- Closes the open top of a robot's domed housing, over its winch and a circuit board, against dust.
- Datum: top face of the deck inside, z up, housing centre, in mm.
- Dome, as half width × half depth: 119.5 × 86 at z = 17, 108 × 79 at 36, 91 × 70 at 54, 70 × 58 at 69. Both its thin shells are trimmed at z = 70; they are painted and must not be loaded.
- Deck threads: M3 at (±36, −9.5).
- At those threads the board ends at y = −15; at the left one the winch's hood begins at y = −3.6.
- Must come off from above with one key, with the shells in place.
- Seen from all round; no load but its own weight.
- 100 a year.

The shells may not carry it, so the cap stands on the deck by two posts of its own. Between board and hood there are 11.4 mm; posts of 10 mm diameter fit. They are 80 mm tall, and each is bored 6.5 mm from the top down to a 4 mm floor, so that an M3 cap screw and its key go in from above.

A curved skin with long posts inside suits printing in PA12, and 100 a year would not pay for a mould. The part is then smoothed and painted.

The skin is 1.6 mm thick and follows the dome 0.6 mm outside it, enough for paint and for the shells' tolerance without touching. It overlaps the trimmed edge all round, so dust falls past the opening. A 3 mm lid with a sloping rim closes the top. The cap is 156 mm wide, and its front and rear run down in tapering aprons to 21 mm above the deck.

CAD program (CadQuery, mm):

```python
"""Crown. Here z = 0 is the deck's underside, 12 mm below the brief's datum."""

import math
import cadquery as cq

CLEAR = {2.5: 2.9, 3: 3.4, 4: 4.5, 5: 5.5, 6: 6.6, 8: 9, 20: 21}
DECK_T = 12
BARREL_ROWS = ((-275, 145, 95, 46), (-199, 140, 96, 46), (-123, 134, 95.5, 45), (-47, 127, 92.5, 44), (29, 119.5, 86, 42))
DOME_ROWS = (BARREL_ROWS[-1], (48, 108, 79, 40), (66, 91, 70, 36), (81, 70, 58, 31), (92, 47, 43, 25))
SHELL_DRAFT = 3
SHELL_CROWN = 4
CROWN_OUTLINE, CROWN_T, CROWN_POSTS = ((78, 110), (78, 70), (42, 42), (30, 33)), 1.6, [(x, -9.5) for x in (-36, 36)]


def mirrored(half):
    """A symmetric outline from its right half."""
    return [*half, *[(-x, y) for x, y in reversed(half)]]


def housing_section(z, a, b, r):
    lean = (b - SHELL_CROWN) * math.tan(math.radians(SHELL_DRAFT))
    x, y = a - lean, b - SHELL_CROWN
    outline = (
        cq.Workplane("XY", origin=(0, 0, z))
        .moveTo(x, -y)
        .lineTo(a, 0)
        .lineTo(x, y)
        .threePointArc((0, b), (-x, y))
        .lineTo(-a, 0)
        .lineTo(-x, -y)
        .threePointArc((0, -b), (x, -y))
        .close()
    )
    face = cq.Face.makeFromWires(outline.val())
    corners = [v for v in face.Vertices() if abs(v.Center().y) > 1]
    return face.fillet2D(r, corners).outerWire()


def housing_loft(rows, ruled=False):
    return cq.Workplane(obj=cq.Solid.makeLoft([housing_section(*row) for row in rows], ruled))


def grown(rows, grow):
    """The rows of a skin that lies that far outside (or inside) the given one."""
    root, out = math.sqrt(2), []
    reach = [(z, a, b, (a + b) / root - (root - 1) * r) for z, a, b, r in rows]  # to the side, the front and the corner
    for k, (z, *sizes) in enumerate(reach):
        p, q = reach[max(k - 1, 0)], reach[min(k + 1, len(rows) - 1)]
        a, b, corner = (size + grow * math.hypot(1, (q[i] - p[i]) / (q[0] - p[0])) for i, size in enumerate(sizes, 1))
        out.append((z, a, b, ((a + b) / root - corner) / (root - 1)))
    return out


def posts(z, d, length):
    return cq.Workplane("XY", origin=(0, 0, z)).pushPoints(CROWN_POSTS).circle(d / 2).extrude(length)


top, gap = DOME_ROWS[-1][0], 0.6
outer = grown(DOME_ROWS, gap + CROWN_T)
inner = grown(DOME_ROWS, gap)
rim = outer[-1]
cap = housing_loft([rim, (top + 3, rim[1] - 9, rim[2] - 7, rim[3] - 6)], ruled=True)

outline = mirrored(CROWN_OUTLINE)
profile = cq.Sketch().polygon([*outline, outline[0]]).vertices().fillet(5)
envelope = cq.Workplane("XZ", origin=(0, 100, 0)).placeSketch(profile).extrude(200)

crown = (
    housing_loft(outer)
    .cut(housing_loft(inner))
    .union(cap)
    .intersect(envelope)
    .union(posts(DECK_T, 10, top - DECK_T))
    .cut(posts(DECK_T, CLEAR[3], 4))
    .cut(posts(DECK_T + 4, 6.5, top))
)

result = crown
```
